Two battery packs, one in a small robot and one in the harness that controls it, lie in plastic pockets and must not rattle. Each needs a cushion between the pack and the metal plate that closes its pocket. We'd like one piece for both.

- Robot's pack: face 47 x 96, 215 g, below its plate.
- Harness pack: face 72 x 35, 62 g, beside its plate. Its edges are rounded by 2 mm.
- Gap between pack and plate: 2 mm in both places.
- The cushion stays on the plate when a pack is taken out.
- Packs are swapped by hand, so it must not need force.
- Dry, indoor use; 20 a year.

To hold a pack still, the cushion has to be thicker than the gap. I take 3 mm foam, which the 2 mm gap squeezes by a third: enough to press on the pack, and soft enough to close the pocket by hand.

The smaller face sets the outline. Inside its rounded edges the harness pack is flat over 68 x 31 mm, so the pad is 68 x 30 mm and bears over its whole area. On the robot's pack the same pad lies lengthwise, well inside 47 x 96 mm.

It is laser-cut from sheet, with 3 mm corners, and glued to the plate, so it stays behind when the pack comes out.

The model, in FreeCAD:

```python
"""Battery pad."""

import FreeCAD as App
import Part
from FreeCAD import Vector

PACK_PAD = (68, 30)
PACK_PAD_T = 3

pad = Part.makeBox(PACK_PAD[0], PACK_PAD[1], PACK_PAD_T, Vector(-PACK_PAD[0] / 2, -PACK_PAD[1] / 2, 0))
corners = [e for e in pad.Edges if e.BoundBox.ZLength > PACK_PAD_T / 2]
pad = pad.makeFillet(3, corners)

result = pad
Part.show(result)
```
